Soft brush sleeves on a pool cleaner need a stiff core that turns them at about 90 rpm with 0.3 N m. Four sleeves, each 30.9 mm long with a hexagonal bore 40 mm across flats, fill the core from end to end; a plug, still to be made to suit its bore, enters 20 mm at each end, and the outer one turns it. Two cores in line span 274 mm between bearings and may have to carry 91 N at the middle when the cleaner rests on a step, in chlorinated water; the yearly need is 120,000.

A hexagon carries the torque from plug to core to sleeve on its flats, with no key, pin or glue. The same section runs the whole length, so the piece is an extruded aluminium profile, sawn to 123.6 mm for the four sleeves. It needs no other machining.

The outside is 40 mm across flats and the wall 2 mm, which leaves a 36 mm hexagon for the plugs. With 91 N at the middle of the span the bending moment is 6.2 N m. The section modulus over the corners is about 2,290 mm³, so the stress is only 2.7 MPa, and the wall isn't limited by strength. The tube weighs about 88 g.

Alloy 6063 extrudes well. Anodising protects it against the chlorine, inside as well, since the tube floods.

The part in OpenSCAD (millimetres):

```openscad
// Roller tube.

$fn = 96;

TUBE_AF = 40;
TUBE_WALL = 2;
TUBE_L = 123.6;
eps = 0.01;

module hexagon(across_flats, flat_at = 0) {
    rotate(flat_at + 30)
        circle(r = across_flats / sqrt(3), $fn = 6);
}

difference() {
    linear_extrude(height = TUBE_L)
        hexagon(TUBE_AF);
    translate([0, 0, -eps])
        linear_extrude(height = TUBE_L + 2 * eps)
            hexagon(TUBE_AF - 2 * TUBE_WALL);
}
```
